Wanted: the large cover on the back of a prosthetic thumb, which hides a moving link and its crank. Taking the thumb's base joint as origin, x along the thumb and z toward the palm side, in mm, it fastens to the link at a flat at z = −27.4, x 3 to 17. A pocket 4.9 × 5.4 × 1 and a pilot hole for one 2 × 8 tapping screw are there at x = 10. The link is 9 wide and runs nearly level from x = −9 to 31, its underside at z = −27.0 at the rear and −27.4 at the front; the crank beside it is 14 wide and ends in a round of radius 3 about x = −8.8, z = −24.2. A palm cover comes close at one rear corner, behind a line in plan from (−18, 1) to (−10, 11). The cover should span about x = −15 to 34 and bear a 20 N press at either end. Yearly need: 10.

The cover is 49 mm long and has one fixing, so most of it overhangs. It is a squarish trough, 18.6 mm wide with a 1.4 mm wall, which leaves 0.9 mm on each side of the 14 mm crank at the widest, and 0.3 mm at the corners of the crank's end, where the trough rounds in. Its sides rise highest near the base joint, where there is most to hide, and fall away toward both ends.

A 7 mm boss sits on the link's flat, with a key of 4.9 × 5.4 × 0.8 mm against turning and the screw's head sunk from outside. The key is as long and as wide as the pocket, and is filed to a push fit in it: with 0.2 mm of play all round, it would let the cover turn 4.8° either way, which is 1.6 mm at the crank's end, so a sideways knock could set the cover against the crank. A 2 mm rib runs down the middle from x = −10 to 28 and stands 0.2 mm off the seat's plane. When an end is pressed, the rib comes down on the link, after 0.2 mm at the front and 0.6 mm at the rear, and spares the boss. Until then the screw holds the boss down: 20 N at the rear end pulls it with 20 × 21.5 / 3.5 = 123 N, or 6.5 MPa of shear round its 3 mm of full thread, which ABS bears.

One rear corner is cut off at a slant to pass the palm cover.

It is filament printed in ABS, outside up, so that the long back lies along the layers. It is then painted white.

The part in build123d (millimetres):

```python
"""Thumb back shell."""

import math
from functools import cache
from build123d import *

CLEAR = 2.2
HEAD_ROOM = 4.6
LEAD_IN = 0.3
PLAY = 0.2  # between printed faces that slide
BOSS_D = 7
OUTER = (4.7, 7)  # the crank's two arms, from the middle plane: from, to
SHELL_HALF, SHELL_WALL = 9, 1.4
EYE = 2.8


def polar(radius, degrees, centre=(0, 0)):
    return (centre[0] + radius * math.cos(math.radians(degrees)), centre[1] + radius * math.sin(math.radians(degrees)))


BACK_KEY = (9.8, 5.4, 0.8)  # twice the length, then the width and height of the key that locates a back shell; it is filed to a push fit in its pocket
THUMB_RIBS = [(-10, 28, -1, 1)]
THUMB_BACK = [(x, -9.3, 9.3, -31.9, -8, 3.8) for x in (-19, 37)]
THUMB_BACK_RELIEF = [(-17, 1, 0), (-9, 11, 0), (-17, 11, 0)]  # in plan, where it passes the palm cover
THUMB_BACK_EDGE = [[(-15.2, -34), (-14.8, -31), (-10.5, -24.6), (-5.2, -18.9), (-0.5, -17.1), (10, -17.3), (22, -18.6), (31, -20), (34, -22.8), (33, -27.5), (30, -34)]]
THUMB_LINK_SEAT, THUMB_LINK_SCREW = -27.4, (10, -29.8)


def outline(*eyes):
    """A flat shape stretched anticlockwise round circles (x, y, radius); radius 0 is a corner, a negative one a hollow."""
    after = eyes[1:] + eyes[:1]
    normals = [math.degrees(math.atan2(b[1] - a[1], b[0] - a[0]) - math.acos((a[2] - b[2]) / math.dist(a[:2], b[:2]))) for a, b in zip(eyes, after)]
    edges = []
    for k, (a, b) in enumerate(zip(eyes, after)):
        if a[2]:
            turn = (normals[k] - normals[k - 1]) % 360 - 360 * (a[2] < 0)
            edges.append(Edge.make_three_point_arc(*(polar(a[2], normals[k - 1] + turn * t, a) for t in (0, 0.5, 1))))
        edges.append(Edge.make_line(polar(a[2], normals[k], a), polar(b[2], normals[k], b)))
    return Face(Wire(edges))


def contour(*runs, corner=0):
    """A flat shape from runs of points: each run is a smooth curve, and straight lines join them; corners are blended over this reach."""
    edges = []
    for run, following in zip(runs, runs[1:] + runs[:1]):
        if len(run) > 1:
            edges.append(Edge.make_spline([Vector(p) for p in run]) if len(run) > 2 else Edge.make_line(*run))
        edges.append(Edge.make_line(run[-1], following[0]))
    if corner:
        kept = [edge.trim(cut, 1 - cut) for edge in edges for cut in [min(corner / edge.length, 0.4)]]
        edges = [e for k, edge in enumerate(edges) for e in (Edge.make_bezier(kept[k - 1] @ 1, edge @ 0, kept[k] @ 0), kept[k])]
    return Face(Wire(edges))


def patch(x0, x1, y0, y1):
    return outline((x0, y0, 0), (x1, y0, 0), (x1, y1, 0), (x0, y1, 0))


def disc(centre, radius):
    return Pos(*centre) * Face(Wire.make_circle(radius))


def layer(shape, plane, span, mode, at):
    """Extrudes a flat shape from one offset of a plane to another."""
    start = at * plane.offset(min(span)).location
    extrude(start * shape, amount=abs(span[1] - span[0]), dir=Plane(start).z_dir, mode=mode)


def across(shape, span, mode=Mode.ADD, at=Location()):
    """A side view (x, z), from y to y; one number is a half width."""
    y0, y1 = span if isinstance(span, tuple) else (-span, span)
    layer(shape, Plane.XZ, (-y0, -y1), mode, at)


def upright(shape, span, mode=Mode.ADD, at=Location()):
    """A plan (x, y), from z to z."""
    layer(shape, Plane.XY, span, mode, at)


def screw_seat(at, grip, sunk=0):
    """Clearance for a screw whose head bears at this place, its shank along -z."""
    upright(disc((0, 0), CLEAR / 2), (-grip - 0.5, 0.5), Mode.SUBTRACT, at)
    if sunk:
        upright(disc((0, 0), HEAD_ROOM / 2), (0, sunk), Mode.SUBTRACT, at)


def from_below(x, y, z):
    return Pos(x, y, z) * Rot(180, 0, 0)


def from_back(spot):
    """A screw that enters a digit from its back."""
    return from_below(spot[0], 0, spot[1])


def section(x, y0, y1, z0, z1, n, mid=None, count=24):
    """A rounded outline across x. n: 2 is an ellipse, 4 nearly square, (above, below) if they differ; mid: its widest line."""
    mid, points = (z0 + z1) / 2 if mid is None else mid, []
    for k in range(count):
        c, s = polar(1, 90 + 360 * k / count)
        power = n[s < 0] if isinstance(n, tuple) else n
        r = (abs(c) ** power + abs(s) ** power) ** (-1 / power)
        points.append(Vector(x, (y0 + y1) / 2 + r * c * (y1 - y0) / 2, mid + r * s * (z1 - mid if s > 0 else mid - z0)))
    return Wire([Edge.make_spline(points, periodic=True, parameters=list(range(count + 1)))])


@cache
def lofted(rows, wall, dome):
    inset = []
    for k, row in enumerate(rows):
        a, b = rows[max(k - 1, 0)], rows[min(k + 1, len(rows) - 1)]
        sides = [row[i] + wall * math.hypot(1, (b[i] - a[i]) / (b[0] - a[0])) * (1 if i % 2 else -1) for i in range(1, 5)]
        past = bool(wall) * ((k == len(rows) - 1 and not dome) - (k == 0)) * 0.5
        inset.append((row[0] + past, *sides, *row[5:]))
    if dome:
        x, y0, y1, z0, z1, n = inset[-1]
        for angle in (22, 42, 60, 74, 85):
            f, ahead = polar(1, angle)
            inset.append((x + (dome - wall) * ahead, y0 * f, y1 * f, (z0 + z1 - f * (z1 - z0)) / 2, (z0 + z1 + f * (z1 - z0)) / 2, 2 + (n - 2) * f))
    return Solid.make_loft([section(*row) for row in inset])


def skin(rows, wall=0, dome=0):
    """The smooth body through rows (x, y0, y1, z0, z1, n, mid); with a wall, the room inside it; a dome closes its far end."""
    return lofted(tuple(rows), wall, dome)


def back_key(screw, seat, grow, mode):
    """The key on a back shell's boss, or its pocket."""
    length, width, height = BACK_KEY
    upright(patch(screw[0] - length / 4 - grow, screw[0] + length / 4 + grow, -width / 2 - grow, width / 2 + grow), (seat - 0.5, seat + height + grow), mode)


rows = THUMB_BACK
edge = contour(*THUMB_BACK_EDGE)
screw = THUMB_LINK_SCREW
seat = THUMB_LINK_SEAT
ribs = THUMB_RIBS
relief = THUMB_BACK_RELIEF
eye = None

with BuildPart() as room:
    add(skin(rows, SHELL_WALL))
    upright(disc((screw[0], 0), BOSS_D / 2), (seat - 12, seat), Mode.SUBTRACT)
    for rib in ribs:
        upright(patch(*rib), (seat - 12, seat - PLAY), Mode.SUBTRACT)
with BuildPart() as part:
    add(skin(rows))
    add(room.part, mode=Mode.SUBTRACT)
    across(edge, SHELL_HALF + 1, Mode.INTERSECT)
    if relief:
        upright(outline(*relief), (seat - 12, 0), Mode.SUBTRACT)
    if eye:
        across(disc(eye, EYE + LEAD_IN), OUTER[1] + LEAD_IN, Mode.SUBTRACT)
    back_key(screw, seat, 0, Mode.ADD)
    screw_seat(from_back(screw), seat - screw[1] + BACK_KEY[2], sunk=4)

result = part.part
```
